Supply cables enter an outdoor meter box from above, through rigid conduit screwed into a hub on its roof. Positions are from the centre of the roof's round opening.

- The opening is 64 mm across, with a rain lip round it, 65.2 outside and 2.5 high.
- Four M5 threads lie on a 62 square about that centre. The screws are 12 long, have heads 9.8 across and need 2.6 of thread in the roof.
- The conduit is 1-1/2 inch with a tapered NPT thread and a bore of about 41. Its axis is 10.5 nearer the building's wall than the opening's centre. It needs at least five turns.
- The conduit must come to a stop, and its cut end must not scrape the cables.
- The building's wall is 44 from the centre.
- Rain must not get in beneath the hub. Plan for 20,000 a year.

Die-cast A380 suits a shape with an offset neck and a hollow underside at 20,000 a year, and it doesn't rust. The 79 mm square flange is 7 high, so a 12 mm screw still reaches 5 into the roof.

A recess 72 across and 3.5 deep fits over the rain lip with 1 above it. It also evens out the casting: 3.5 remains above the recess, 3.5 at the flange's narrowest edge and about 3.5 round the thread at the neck's foot.

The neck rises to 24 and carries 17 of straight thread, 47.9 across. At 2.209 pitch that is 7.7 turns, and the tapered conduit tightens in it. Below the thread the throat narrows to 40. This ledge is the conduit's last stop and covers the edge of its 41 bore. The throat reaches 10.5 + 20 = 30.5 from the opening's centre, within its 32 radius.

Left sharp, the throat's own two edges could cut the cables' insulation as they are pulled in. The lower edge is cast with a radius of 1 and ends 10.5 + 21.2 = 31.7 from the opening's centre, still within the 32. The upper edge lies where the die's two cores meet. It is rounded to 0.5 when the neck is bored for its thread, which takes off the flash too. The throat still stands about 0.45 inside the conduit's bore all round, so it covers that edge.

The outside and the cored holes have draft.

The model, in build123d:

```python
"""Hub. The origin is on the conduit's axis, level with the roof; the opening's centre is at y = 10.5 and the wall lies toward -Y."""

from build123d import *

ON = (Align.CENTER, Align.CENTER, Align.MIN)
M5_CLEAR = 5.5
FLANGE = 79
FLANGE_H = 7
FLANGE_R = 6
HUB_SCREWS = 62
NECK_D, NECK_DRAFT, NECK_OFFSET, HUB_H, THROAT = 55, 3.5, 10.5, 24, 40
NPT_D = 47.9
NPT_PITCH = 25.4 / 11.5
RECESS_D = 72
RECESS_H = 3.5


def hub_casting():
    with BuildPart() as casting:
        with BuildSketch(), Locations((0, NECK_OFFSET)):
            RectangleRounded(FLANGE, FLANGE, FLANGE_R)
        extrude(amount=FLANGE_H, taper=2)
        fillet(casting.edges().group_by(Axis.Z)[-1], 0.6)
        with BuildSketch(Plane.XY.offset(FLANGE_H)):
            Circle(NECK_D / 2)
        extrude(amount=HUB_H - FLANGE_H, taper=NECK_DRAFT)
        fillet(casting.edges(Select.LAST).filter_by(GeomType.CIRCLE), 0.6)
        with BuildSketch(), Locations((0, NECK_OFFSET)):
            Circle(RECESS_D / 2)
        extrude(amount=RECESS_H, taper=10, mode=Mode.SUBTRACT)
        fillet(casting.edges(Select.LAST).sort_by(Axis.Z)[-1], 1)
        with BuildSketch():  # the throat stops the conduit and shields the cables from its edge
            Circle(THROAT / 2 + 0.5)
        extrude(amount=FLANGE_H, taper=4, mode=Mode.SUBTRACT)
        fillet(casting.edges().filter_by(GeomType.CIRCLE).sort_by_distance((0, 0, 0))[0], 1)  # the throat's lower edge
        with BuildSketch(Plane.XY.offset(HUB_H)):
            Circle(NPT_D / 2 - NPT_PITCH)
        extrude(amount=FLANGE_H - HUB_H, taper=2.5, mode=Mode.SUBTRACT)
        with Locations((0, NECK_OFFSET)), GridLocations(HUB_SCREWS, HUB_SCREWS, 2, 2):
            Cone(M5_CLEAR / 2 + 0.4, M5_CLEAR / 2, FLANGE_H, align=ON, mode=Mode.SUBTRACT)
    return casting.part


with BuildPart() as hub:
    add(hub_casting())
    with Locations((0, 0, HUB_H)):
        Hole(NPT_D / 2, HUB_H - FLANGE_H)
    # the throat's upper edge, rounded as the thread is bored
    fillet(hub.edges().filter_by(GeomType.CIRCLE).sort_by_distance((0, 0, FLANGE_H))[0], 0.5)

result = hub.part
```
